- Output face of a robot wrist, where users bolt on grippers and often change them.
- Datum: face of the wrist gear unit's output; distances run forward on its axis; mm.
- Gear unit: output Ø40, six M4 threads on Ø23, Ø4 H7 hole at radius 15.5 for the head of a stepped dowel, whose Ø3 shank is pressed into this part. Its fixed case starts 5 behind the datum.
- A lip seal 45 × 58 × 7 sits from 1 to 8, in a fixed nose of Ø80 that ends at 8. The nose has a Ø3 zero mark; this part needs one on its rim, in line with it when the axis is at zero.
- Tool face at 28, to ISO 9409-1-50-4-M6: Ø63 h8, recess Ø31.5 H7, four M6 on Ø50, one 6 mm H7 pin hole.
- Load: 10 kg, centred 100 ahead and 80 off axis; peak torque 34 N m; up to 335°/s.
- Oil mist; 300 a year.

Grippers are changed often, and a lip seal rubs on this part, so it is C45 steel: M6 threads in aluminium would wear sooner. It is round throughout and is turned from bar in two chuckings.

A 4 mm skirt with a 40 mm bore centres it on the gear unit and stays 1 mm clear of the fixed case. The seal runs on a Ø45 land. After turning, that must be plunge ground to Ra 0.2 to 0.8 µm where the lip runs, as a turned spiral can carry grease past it. The skirt passes the lip on its way in, so its end has a smooth 30° lead from Ø41.5, 3 mm long: a 0.5 mm chamfer at 45° would end at Ø44, where the lip can catch. The Ø63 rim starts at 9 mm, 1 mm in front of the nose.

The six M4 screws go in from the front, and their heads lie at the bottom of the standard recess. That is made 11 mm deep, so 7 mm stays free above the heads for a tool's spigot. At 34 N m each screw carries 34 / (6 × 0.0115) = 490 N, which 4 kN of preload holds by friction. The ISO holes are made on the mill in one set-up.

The model, in build123d:

```python
"""Tool flange. The solid's z = 0 is the face of the gear unit's output, and z runs forward.

HAND is the tool face's distance from the wrist's centre. NOSE_END, J6_SEAT_X and J6_HUB_X are x from that centre, with forward along -x.
"""

import math
from collections import namedtuple
from build123d import *

HAND = 110
FLOOR = Location()  # the origin, without shift or turn
LEAD_IN = 0.5
PITCH = {3: 0.5, 4: 0.7, 5: 0.8, 6: 1, 8: 1.25, 10: 1.5, 12: 1.75, 16: 2, 32: 1.5}
CLEARANCE = {3: 3.4, 4: 4.5, 5: 5.5, 6: 6.6, 8: 9, 10: 11, 16: 18}
CAP = "ISO4762"
ZERO_MARK = 3
J6_OUTPUT = 40
J6_HUB_CIRCLE = 23
FLANGE_SEAL = (45, 58, 7)
NOSE_D = 80
NOSE_END = -90
J6_SEAT_X = -52
J6_HUB_X = -82
FLANGE_D, FLANGE_PILOT, FLANGE_CIRCLE, FLANGE_THICK, FLANGE_SKIRT = 63, 31.5, 50, 19, 4  # ISO 9409-1-50-4-M6
FLANGE_LEAD = (3.5, 30)  # where the seal's lip meets the skirt, smooth: off the diameter, and angle
WAYS = {"+X": (1, 0, 0), "-X": (-1, 0, 0), "+Y": (0, 1, 0), "-Y": (0, -1, 0), "+Z": (0, 0, 1), "-Z": (0, 0, -1)}
Holes = namedtuple("Holes", "places d depth kind fine mouth", defaults=[None, None])
Screws = namedtuple("Screws", "standard d length grip places")  # places: under the heads
Dowel = namedtuple("Dowel", "d length place link", defaults=[None])


def facing(way, x=0, y=0, z=0):
    """A place whose z points that way."""
    return Plane((x, y, z), x_dir=(0, 1, 0) if way[1] == "X" else (1, 0, 0), z_dir=WAYS[way]).location


def polar(radius, angle):
    return radius * math.cos(math.radians(angle)), radius * math.sin(math.radians(angle))


def spots(place, points):
    return [place * Pos(x, y) for x, y in points]


def ring(place, circle, count, start=0):
    return spots(place, [polar(circle / 2, start + 360 * k / count) for k in range(count)])


def behind(place, distance):
    """The place on the other face of a wall, looking the other way."""
    return place * Pos(0, 0, -distance) * Rot(180, 0, 0)


def passing(screws, mount=FLOOR, depth=None):
    """Clearance holes for the screws, in a piece that sits at mount."""
    return Holes([mount.inverse() * p for p in screws.places], CLEARANCE[screws.d], depth or screws.grip + 1, "plain")


def clocked(dowel, mount=FLOOR):
    """The dowel's hole in the link."""
    return Holes([mount.inverse() * behind(dowel.place, 0)], dowel.d, dowel.length / 2 + 0.5, "reamed")


def pitch(holes):
    return holes.fine or PITCH[holes.d]


def pilot(holes):
    """Diameter and depth of the hole that is drilled first."""
    if holes.kind.startswith("tapped"):
        return math.ceil(10 * (holes.d - pitch(holes)) - 0.5) / 10, holes.depth + 2 * pitch(holes)
    return (holes.d - 0.2, holes.depth + 0.5) if holes.kind == "reamed" else (holes.d, holes.depth)


J6_HUB = facing("-X", J6_HUB_X)
J6_HUB_SCREWS = Screws(CAP, 4, 25, 17, ring(J6_HUB * Pos(0, 0, 17), J6_HUB_CIRCLE, 6))
J6_DOWEL = Dowel(3, 8, J6_HUB * Rot(0, 0, 30) * Pos(15.5, 0), "Tool flange")


def rounded(*points):
    """A face through corners (x, y) or (x, y, radius)."""
    turns = []
    for before, corner, after in zip(points[-1:] + points[:-1], points, points[1:] + points[:1]):
        at, radius = Vector(*corner[:2]), corner[2] if len(corner) > 2 else 0
        back, on = (Vector(*before[:2]) - at).normalized(), (Vector(*after[:2]) - at).normalized()
        half = math.radians(back.get_angle(on)) / 2
        turns.append((at + back * (radius / math.tan(half)), at + (back + on).normalized() * (radius / math.sin(half) - radius), at + on * (radius / math.tan(half))))
    return closed(turns)


def closed(turns):
    """A face bounded by arcs (start, middle, end) and the straights between them."""
    edges = []
    for (start, middle, end), following in zip(turns, turns[1:] + turns[:1]):
        if (end - start).length > 1e-6:
            edges.append(Edge.make_three_point_arc(start, middle, end))
        if (following[0] - end).length > 1e-6:
            edges.append(Edge.make_line(end, following[0]))
    face = Face(Wire(edges))
    return face if face.normal_at().Z > 0 else -face


def revolved(points, place=FLOOR, mode=Mode.ADD):
    """Revolves a half section of corners (diameter, z) or (diameter, z, radius) about z of the place."""
    with BuildPart() as feature:
        revolve(Plane.XZ * rounded(*[(p[0] / 2, *p[1:]) for p in points]), Axis.Z)
    add(place * feature.part, mode=mode)


def steps(start, *lands, inside=False, chamfer=LEAD_IN):
    """A turned contour (diameter, z) through lands (diameter, where it ends), with a chamfer on each corner that stands out."""
    sign, points = -1 if inside else 1, []
    for k, (d, end) in enumerate(lands):
        free = [not 0 <= j < len(lands) or sign * (d - lands[j][0]) > 2 * chamfer for j in (k - 1, k + 1)]
        points += [(d - sign * 2 * chamfer, start), (d, start + chamfer)] if free[0] else [(d, start)]
        points += [(d, end - chamfer), (d - sign * 2 * chamfer, end)] if free[1] else [(d, end)]
        start = end
    return points


def turned(outside, inside=None, place=FLOOR, mode=Mode.ADD):
    revolved(outside + (inside[::-1] if inside else [(0, outside[-1][1]), (0, outside[0][1])]), place, mode)


def drilled(*patterns):
    drills = []
    for holes in patterns:
        core, depth = (holes.d, holes.depth) if holes.kind == "tapped through" else pilot(holes)
        core = holes.d if holes.kind == "reamed" else core
        neck = [(holes.d, -holes.depth), (core, -holes.depth)] if core < holes.d else []
        with BuildPart() as drill:
            revolved([(0, 0.1), (holes.d, 0.1), *neck, (core, -depth), (0, -depth - 0.3 * core)])
            if holes.mouth:
                revolved([(0, 3), (holes.mouth + 6, 3), (0, -holes.mouth / 2)])
        drills += [place * drill.part for place in holes.places]
    add(drills, mode=Mode.SUBTRACT)


Turning = namedtuple("Turning", "outside inside")


def hollow(start, *lands):
    return steps(start, *lands, inside=True)


NOSE_LENGTH = J6_SEAT_X - NOSE_END
FLANGE_LENGTH = HAND + J6_HUB_X
LEAD_END = FLANGE_LEAD[0] / 2 / math.tan(math.radians(FLANGE_LEAD[1])) - FLANGE_SKIRT
# The lip's lead takes the place of the first chamfer.
FLANGE_BLANK = Turning([(FLANGE_SEAL[0] - FLANGE_LEAD[0], -FLANGE_SKIRT), (FLANGE_SEAL[0], LEAD_END)]
                       + steps(-FLANGE_SKIRT, (FLANGE_SEAL[0], FLANGE_LENGTH - FLANGE_THICK), (FLANGE_D, FLANGE_LENGTH))[2:],
                       hollow(-FLANGE_SKIRT, (J6_OUTPUT, 0), (12, J6_HUB_SCREWS.grip), (FLANGE_PILOT, FLANGE_LENGTH)))
FLANGE_FACE = Pos(0, 0, FLANGE_LENGTH)
FLANGE_HOLES = [passing(J6_HUB_SCREWS, J6_HUB), Holes(ring(FLANGE_FACE, FLANGE_CIRCLE, 4, 45), 6, 9, "tapped"),
                Holes(spots(FLANGE_FACE, [(0, -FLANGE_CIRCLE / 2)]), 6, 8, "reamed")]
NOSE_MARK, FLANGE_MARK = (Holes([facing("+X", d / 2, 0, z)], ZERO_MARK, 2.5, "plain") for d, z in ((NOSE_D, NOSE_LENGTH - 5), (FLANGE_D, FLANGE_LENGTH - 14)))
FLANGE_JIG = [clocked(J6_DOWEL, J6_HUB), FLANGE_MARK]
blank = FLANGE_BLANK
holes = FLANGE_HOLES + FLANGE_JIG

with BuildPart() as piece:
    turned(*blank)
    if holes:
        drilled(*holes)

result = piece.part
```
